Battery packs slide into a hexacopter from behind, and each needs something to meet at the front of its tray. The pack is 68 mm wide and 68 mm high, weighs 1.43 kg and rests on 1 mm pads; its front face must end up 11 mm short of the tray's edge. A strap 20 mm wide and 1.5 mm thick runs down the middle of that face and through a slot in the tray, 23 mm long, which covers the first 3 mm in front of the pack. The 3 mm tray also has 3.4 mm holes 23 mm to each side of the pack's middle, 4.5 mm in front of its face. Under 2 g the pack leans on the part with 28 N. Crews push packs in by hand, outdoors. Four a year.

At 28 N almost any block would hold. What matters is that it leaves the strap free and does not scuff the pack. PA12 is kind to the pack's wrap, and printing suits four a year.

The block is 64 mm long, 9 mm deep and 16 mm high, so it overlaps the pack by 15 mm and stays 2 mm inside the tray's edge. A notch 24 mm wide and 3.5 mm deep in the face toward the pack clears the whole strap slot. The strap can be pulled tight without being trapped, and 5.5 mm of nylon remains behind it.

Heat-set M3 inserts sit in 4 mm holes, 6 mm deep, at ±23 mm, well outside the notch and with 2.5 mm of wall front and back. Screws come up through the tray, so nothing stands where the pack slides. The top edges are chamfered 0.5 mm.

The model, in build123d:

```python
"""Pack stop. The pack lies on its +y side; the long strap runs down the notch."""

from build123d import *

LEAD_IN = 0.5
INSERT_D = 4
INSERT_HOLE_L = 6
STOP, STOP_BOLT, STOP_NOTCH = (64, 9, 16), 23, (24, 3.5)  # each pack slides in from behind until it meets this
UP = (Align.CENTER, Align.CENTER, Align.MIN)
SIDES = (-1, 1)


def blind_holes(points, d, depth, z=0):
    """Holes that run up from z, in the open part."""
    with Locations(*[(x, y, z) for x, y in points]):
        Cylinder(d / 2, depth, align=UP, mode=Mode.SUBTRACT)


with BuildPart() as stop:
    with BuildSketch():
        RectangleRounded(*STOP[:2], 2)
        with Locations((0, STOP[1] / 2)):
            Rectangle(*STOP_NOTCH, align=(Align.CENTER, Align.MAX), mode=Mode.SUBTRACT)
    extrude(amount=STOP[2])
    chamfer(stop.edges().group_by(Axis.Z)[-1], LEAD_IN)
    blind_holes([(s * STOP_BOLT, 0) for s in SIDES], INSERT_D, INSERT_HOLE_L)

result = stop.part
```
